A four-wheeled crawler drives along the bottom of wet concrete and clay sewers, 200 to 300 mm in bore. It steers by skidding and needs all the grip it can get. Please design its tyre.

The tyre sits on a brass rim 80 mm in diameter and 21 mm wide. The rim's inner edge runs 45 mm from the crawler's middle plane, its outer edge 66 mm. The axle has to stand 57.5 mm above a flat floor. In front of the front axle the camera head turns past at 59.5 mm, so nothing may reach that far.

Worst case, one wheel carries the whole crawler, 85 N, and takes 3 N m of drive. We need 240 a year.

A flat tread would touch a round pipe on its outer corner only. Where this one touches, the wall slopes about 40 degrees in a 200 mm pipe and 22 in a 300 mm one. The tread is therefore 115 mm across on its inner half, then falls at 30 degrees to 103 mm at the outside, with rounded shoulders. In a 300 mm pipe it bears on the rounded crown between the two; in a 200 mm pipe, steeper than the tread, it still bears on the outer shoulder, about 1 mm from the edge. That narrow line wastes grip, so as drawn the tyre falls short there: the outer shoulder must be rounded by 10 mm instead of 3. Wall and shoulder then slope alike 17.2 mm out from the rim's inner edge (62.2/100 = 6.2/10, about 38 degrees), so it bears on a broader curve, nearly 4 mm from the edge. The contact in a 300 mm pipe stays as it is.

Twenty-four lugs, 7.5 mm wide with equal gaps, stand about 5 mm high to bite through silt. Their long edges are rounded by 2.5 mm, so they don't tear when the wheel skids sideways. At 57.5 mm radius the tyre passes the camera head with 2 mm to spare.

Natural rubber grips wet concrete and resists tearing, though grease swells it. It is pressed and cured directly onto the rim, and the bond carries the torque. The mould parts where the lugs are widest, so both halves draw off along the axle.

The part in build123d (millimetres):

```python
"""Tyre. The axle is the z axis; z = 0 is the rim's inner edge, 45 mm from the crawler's middle plane, and z runs outward."""

from build123d import *

DISC_D = 80
WHEEL_W = 21
TYRE_D, LUGS, TREAD_W, TREAD_EDGE = 115, 24, 7.5, 2.5
TYRE_ROOT_D, TYRE_SHOULDER_D, ROOT_SHOULDER_D, ROOT_FLAT, CROWN_FLAT = 105, 103, 94, 6.5, 10.5
CROWN_RADII = (3.5, 15, 3)  # inner shoulder, crown, outer shoulder


def outline(*corners):
    """A polygon through (x, y); a third number rounds that corner."""
    with BuildSketch() as sketch:
        with BuildLine():
            Polyline(*[corner[:2] for corner in corners], close=True)
        make_face()
        for x, y, radius in [corner for corner in corners if len(corner) > 2]:
            fillet(sketch.vertices().sort_by_distance((x, y, 0))[0], radius)
    return sketch.sketch


def half_section(*corners):
    """Half the section of a turned piece through (diameter, z); a third number chamfers that corner."""
    places, points = [Vector(corner[0] / 2, corner[1]) for corner in corners], []
    for k, (corner, place) in enumerate(zip(corners, places)):
        beside = (places[k - 1], places[(k + 1) % len(places)])
        points += [place + (other - place).normalized() * corner[2] for other in beside] if len(corner) > 2 else [place]
    return Plane.XZ * outline(*[(point.X, point.Y) for point in points])


inner, crown, outer = CROWN_RADII
heel = ROOT_SHOULDER_D / 2 - TREAD_EDGE - 1
with BuildPart() as lug:
    extrude(Plane.XZ * outline((heel, 0), (TYRE_D / 2, 0, inner), (TYRE_D / 2, CROWN_FLAT, crown), (TYRE_SHOULDER_D / 2, WHEEL_W, outer), (heel, WHEEL_W)), TREAD_W / 2, both=True)
    fillet([edge for edge in lug.edges() if abs(edge.center().Y) > TREAD_W / 4 and edge.center().X > heel + 0.1], TREAD_EDGE)
with BuildPart() as tyre:
    revolve(half_section((DISC_D, 0), (TYRE_ROOT_D, 0), (TYRE_ROOT_D, ROOT_FLAT), (ROOT_SHOULDER_D, WHEEL_W), (DISC_D, WHEEL_W)), Axis.Z)
    with PolarLocations(0, LUGS):
        add(lug.part)

result = tyre.part
```
